In a pair of fishing pliers, this lever turns on the pivot rivet and carries the anvil for the cutter. From the pivot, with y forward and the mating lever above the joint face at z = 0, the rivet offers a 9.47 mm shoulder, 3.05 mm long, and a head 12.5 mm across and 1.2 mm high, to lie flush at z = −4.25. The mate has a ground seat 16.6 mm across, a shoulder between 9.3 and 11.3 mm radius that must stop the opening at 25°, a knife edge at z = 2.4 from y = 12.6 to 21.3, and a crimping notch 4.8 mm wide and 1.9 mm deep at y = 26.5. The bent tips meet at y = 82.5, z = −8.7; a 5 mm coil spring pushes with 12 N, 5.8 mm off the centreline at y = −17.7, and the hand squeezes a plastic grip with 300 N at y = −95. Salt water gets in; 60,000 are made a year.

Two loads shape the joint: up to 2,260 N on the anvil, which acts at z = 2.4 and twists the joint with 5.4 N·m, and 345 N at the bent tip, which twists it the other way with 3.0 N·m. A ground disc 15.6 mm across takes the twist. The rim round it lies 0.4 mm lower, so only the disc needs grinding.

The bore is 9.5 mm, and the head's counterbore is 1.23 mm deep. That leaves 3.02 mm of steel under a 3.05 mm shoulder, so the lever turns with 0.03 mm of play. A radial step in the joint plate is the opening stop. Radii of 3.2 and 0.8 mm ease the corners where the jaw leaves the thin plate.

The anvil's flat reaches z = 2.8, 0.4 mm past the knife's edge, so play cannot cause a miss. A nub 1.5 mm high dents sleeves into the mate's notch.

The lever is drop forged in 42CrMo4, milled, and induction hardened to 56 HRC at the jaw, joint and neck over a tougher core. This steel rusts in salt water, so the lever is phosphated and, once riveted to its mate, sprayed with PTFE in a resin binder. The joint's ground faces are oiled, as the spray doesn't reach them.

CAD program (CadQuery, mm):

```python
"""Lower lever."""

from math import acos, cos, degrees, radians, sin, tan
import cadquery as cq

OPENING = 25
HALF_THICK = 4.25
HALF_WIDE = 10
JOINT_R, JOINT_GAP = 11, 0.3
STOP_R = 8  # opening stop: a radial step in the lower plate meets a shoulder under the upper one
GRIND_STOCK = 0.1  # depth of the ground seat in the upper plate
THRUST_R, RIM_RELIEF = 7.8, 0.4  # ground face of the lower plate and the relief round it
NECK_X = 1.5
NECK_FLARE = [(HALF_WIDE, -18), (13, -32)]
INSIDE_CORNER = 1.2  # the end mill's radius at the neck and the stop
ROOT_CORNER, FLOOR_CORNER = 3.2, 0.8  # radii where the lower jaw leaves its plate: beside it and above it
FACED = (-40, 50)  # the underside is milled flat between these y
NOSE = [(0, -11.2, 3.5, -5.3, 5.3, 1.5), (10, -11.2, 3.5, -5.3, 5.3, 1.8), (20, -11.1, 3.5, -5.1, 5.1, 2.4),
        (30, -10.2, 3.3, -4.7, 4.9, 2.9), (40, -8.7, 2.4, -4.1, 4.8, 3.2), (50, -7.2, 1.8, -3.6, 4.6, 3.3),
        (58, -6, 1.7, -3.3, 4.3, 3.4), (66, -5, 1.6, -3.7, 3.2, 3.4), (72, -4.2, 1.5, -5.1, 0.9, 3),
        (78, -3.4, 1.4, -7.9, -3.3, 2.4), (82.5, -2.4, 1.3, -10.2, -7.2, 1.8)]
NOSE_INNER_ROUND = 1.2  # milled away with the gripping face
NECK = [(0, -0.5, 11.2, 5.2, 0.6), (-9, 0.2, 11, 5.2, 0.9), (-18, 0.5, 10.6, 5, 1.5), (-26, 0.8, 10.3, 4.4, 1.8)]
TANG = [(-32, 2.4, 11.2, 4.1, 2), (-38, 5.7, 13.2, 4, 2), (-47, 8.7, 16, 3.9, 1.6), (-58, 12, 19.2, 3.8, 1.4),
        (-70, 15.6, 22.4, 3.8, 1.2), (-84, 18, 24, 3.8, 1.2), (-98, 18.2, 23.8, 3.8, 1.2), (-112, 17.2, 23.2, 3.8, 1.2),
        (-124, 16.5, 24, 3.8, 1.2), (-132.5, 19.5, 24.5, 2.9, 1.2)]
BOSS_R, BOSS_HALF, BOSS_EDGE = 12.5, 5.4, 1.5  # stock for the joint
LAP_ANGLE, LAP_WIDE, LAP_STOCK, LAP_SLOPE, LAP_ROUND = 30, 15, 1.1, 65, 3  # forged hollow for the recess
EAR_AT, EAR_LONG, EAR_R, EAR_HALF, EAR_HOLE = (25.5, -104), 9, 3, 1.5, 2.5  # pins the tang while the grip is moulded round it, and keys the grip's soft inlay
FORGE_DRAFT = 7
FACE_RELIEF = 0.1  # the face stands back, so that the nose shuts from its tip rearward
CRIMP_Y = 26.5
NUB_R, NUB_HIGH = 1.5, 1.5
SLEEVE_NOTCHES = [(33.2, 1.6, 0.6), (37.9, 1.6, 1.2)]
OVAL_Y, OVAL_PITCH = 43.5, 1.25
OVAL_NOTCHES = [(OVAL_Y + OVAL_PITCH * k, 0.8, deep) for k, deep in enumerate((0.9, 1.4, 1.5, 1.4, 0.9), -2)]
RIDGE_START, RIDGE_PITCH, RIDGE_COUNT, RIDGE_DEEP = 48.5, 0.7, 48, 0.3  # fine teeth with crests of 0.1
CUTTER_END = 21.3
EDGE_Z = 2.4
TOP_BEVEL = 35
ANVIL_OVER = 0.4  # the anvil's flat reaches so far above the knife's edge
BORE = 9.5
HEAD_D = 12.5
HEAD_HIGH = 1.2
HEAD_GAP = 0.2
END_PLAY = 0.03
SPRING_Y = -16
SPRING_D = 5
SPRING_FITTED = 19
POCKET_D, POCKET_LONG = 5.3, 6
NOSE_END = NOSE[-1][0]
STOP_ANGLE = degrees(acos(HALF_WIDE / JOINT_R))  # the step lies where the plate's arc would meet its flank
POCKET_POINT = POCKET_D / 2 / tan(radians(59))
THROUGH = -20  # from the top face down past the nose


def polar(radius, angle):
    return radius * cos(radians(angle)), radius * sin(radians(angle))


def face_x(y):
    """The gripping face: set back along the notches, and rising to x = 0 at the tip."""
    return -FACE_RELIEF * min(1, (NOSE_END - y) / (NOSE_END - RIDGE_START))


def across(y):
    """The plane of a cross-section: sketch x is x, sketch y is z."""
    return cq.Workplane("XZ", origin=(0, y, 0))


def forging():
    """A lever as it leaves the dies, with the jaw on -x."""
    draft = tan(radians(FORGE_DRAFT))

    nose = []
    for y, back, inner, bottom, top, depth in NOSE:
        flat, bulge = inner - NOSE_INNER_ROUND, inner + NOSE_INNER_ROUND / 3
        nose.append(
            across(y)
            .bezier([(back + depth, top), (back - depth / 3, top), (back - depth / 3, bottom), (back + depth, bottom)])
            .lineTo(flat, bottom)
            .bezier([(flat, bottom), (bulge, bottom), (bulge, top), (flat, top)])
            .close()
            .val()
        )

    tang = []
    for y, inner, outer, half, bevel in NECK + TANG:
        lean = (half - bevel) * draft
        inset = lean + 0.8 * bevel
        upper = [(outer - lean, half - bevel), (outer - inset, half), (inner + inset, half), (inner + lean, half - bevel)]
        points = [(outer, 0), *upper, (inner, 0), *[(x, -z) for x, z in reversed(upper)]]
        tang.append(across(y).polyline(points).close().val())

    rim = BOSS_R - BOSS_HALF * draft
    boss = (
        cq.Workplane("XZ")
        .polyline([(0, -BOSS_HALF), (rim, -BOSS_HALF), (BOSS_R, 0), (rim, BOSS_HALF), (0, BOSS_HALF)])
        .close()
        .revolve(360, (0, 0, 0), (0, 1, 0))
        .faces("|Z")
        .edges()
        .fillet(BOSS_EDGE)
    )

    lap_top = BOSS_HALF + 1
    lap_floor = LAP_WIDE / 2 - (lap_top - LAP_STOCK) / tan(radians(LAP_SLOPE))
    lap = (
        cq.Workplane("YZ", origin=(-2 * BOSS_R, 0, 0))
        .polyline([(-LAP_WIDE / 2, lap_top), (-lap_floor, LAP_STOCK), (lap_floor, LAP_STOCK), (LAP_WIDE / 2, lap_top)])
        .close()
        .extrude(4 * BOSS_R)
        .edges("|X and <Z")
        .fillet(LAP_ROUND)
        .rotate((0, 0, 0), (0, 0, 1), LAP_ANGLE)
    )

    ear = (
        cq.Workplane(origin=(EAR_AT[0] + EAR_R - EAR_LONG / 2, EAR_AT[1], 0))
        .slot2D(EAR_LONG, 2 * EAR_R)
        .extrude(EAR_HALF, both=True, taper=FORGE_DRAFT)
    )

    return (
        cq.Workplane(obj=cq.Solid.makeLoft(nose))
        .union(cq.Workplane(obj=cq.Solid.makeLoft(tang)))
        .union(boss)
        .cut(lap)
        .union(ear)
    )


def jaw():
    """The jaw from above: cutter, crimp nub, sleeve notches, toothed oval and serrated nose."""
    face = [(face_x(y), y) for y in (CUTTER_END, RIDGE_START, 100)]
    plan = (
        cq.Workplane(origin=(0, 0, HALF_THICK))
        .polyline([(0, 0), (0, CUTTER_END), *face, (-HALF_WIDE, 100), (-HALF_WIDE, 0)])
        .close()
        .extrude(THROUGH)
        .moveTo(NUB_HIGH - 2 * NUB_R, CRIMP_Y)
        .slot2D(4 * NUB_R, 2 * NUB_R)
        .extrude(THROUGH)
    )
    for y, radius, deep in SLEEVE_NOTCHES + OVAL_NOTCHES:
        plan = plan.moveTo(2 * radius - deep, y).slot2D(4 * radius, 2 * radius).cutBlind(THROUGH)
    grooves = [RIDGE_START + k * RIDGE_PITCH for k in range(RIDGE_COUNT)]
    return plan.pushPoints([(face_x(y), y) for y in grooves]).polygon(4, 2 * RIDGE_DEEP).cutBlind(THROUGH)


def corner(x, y):
    """Selects the upright edge of the outline at that point."""
    return cq.selectors.NearestToPointSelector((x, y, HALF_THICK + THROUGH / 2))


def lever():
    """A machined lever without its cutter, rivet hole and spring pocket, with the jaw on -x."""
    # Top face, joint plate, flanks and gripping face
    outline = (
        cq.Workplane(origin=(0, 0, HALF_THICK))
        .circle(JOINT_R)
        .extrude(THROUGH)
        .intersect(cq.Workplane().box(2 * HALF_WIDE, 4 * JOINT_R, 50))
        .union(jaw())
        .polyline([(NECK_X, 0), (NECK_X, -140), (40, -140), *reversed(NECK_FLARE), (HALF_WIDE, 0)])
        .close()
        .extrude(THROUGH)
        .edges(corner(NECK_X, -JOINT_R))
        .fillet(INSIDE_CORNER)
        .moveTo(0, STOP_R)
        .threePointArc(polar(STOP_R, (STOP_ANGLE + 90) / 2), polar(STOP_R, STOP_ANGLE))
        .lineTo(*polar(2 * JOINT_R, STOP_ANGLE))
        .lineTo(0, 2 * JOINT_R)
        .close()
        .cutBlind(THROUGH)
        .edges(corner(*polar(STOP_R, STOP_ANGLE)))
        .fillet(INSIDE_CORNER)
        .edges(corner(0, STOP_R))
        .fillet(ROOT_CORNER)
    )
    # Underside
    underside = (
        cq.Workplane()
        .box(40, FACED[1] - FACED[0], 5, centered=(True, False, False))
        .translate((0, FACED[0], -HALF_THICK - 5))
    )
    # Recess for the other lever's plate, open beside the neck
    beside_neck = (
        cq.Workplane()
        .box(HALF_WIDE, 2 * JOINT_R, 5, centered=False)
        .translate((NECK_X - HALF_WIDE, -2 * JOINT_R, GRIND_STOCK))
    )
    recess = (
        cq.Workplane(origin=(0, 0, -RIM_RELIEF))
        .circle(JOINT_R + JOINT_GAP)
        .extrude(5)
        .faces("<Z")
        .edges()
        .fillet(FLOOR_CORNER)
    )
    ear_hole = cq.Workplane(origin=(*EAR_AT, -5)).circle(EAR_HOLE / 2).extrude(10)
    return forging().intersect(outline).cut(underside).cut(beside_neck).cut(recess).cut(ear_hole)


def bevel(start, z, angle):
    """What is ground away above an edge at that height."""
    run, rise = polar(HALF_WIDE, angle)
    return (
        across(CUTTER_END)
        .polyline([(0, z), (-run, z + rise), (1, z + rise), (1, z)])
        .close()
        .extrude(CUTTER_END - start)
    )


def spring_pocket():
    shoulder = SPRING_FITTED / 2 - POCKET_POINT * (1 - SPRING_D / POCKET_D)
    return (
        cq.Workplane()
        .polyline([
            (shoulder - POCKET_LONG, SPRING_Y),
            (shoulder - POCKET_LONG, SPRING_Y + POCKET_D / 2),
            (shoulder, SPRING_Y + POCKET_D / 2),
            (shoulder + POCKET_POINT, SPRING_Y),
        ])
        .close()
        .revolve(360, (0, SPRING_Y, 0), (1, SPRING_Y, 0))
        .rotate((0, 0, 0), (0, 0, 1), -OPENING / 2)
    )


thrust_face = cq.Workplane(origin=(0, 0, -RIM_RELIEF)).circle(THRUST_R).extrude(RIM_RELIEF)
rivet_hole = cq.Workplane(origin=(0, 0, -HALF_THICK)).circle(BORE / 2).extrude(2 * HALF_THICK)
rivet_head = cq.Workplane(origin=(0, 0, -HALF_THICK)).circle(HEAD_D / 2 + HEAD_GAP).extrude(HEAD_HIGH + END_PLAY)

lower = (
    lever()
    .cut(bevel(JOINT_R, EDGE_Z + ANVIL_OVER, TOP_BEVEL))
    .cut(spring_pocket())
    .union(thrust_face)
    .cut(rivet_hole)
    .cut(rivet_head)
    .mirror("YZ")
)

result = lower
```
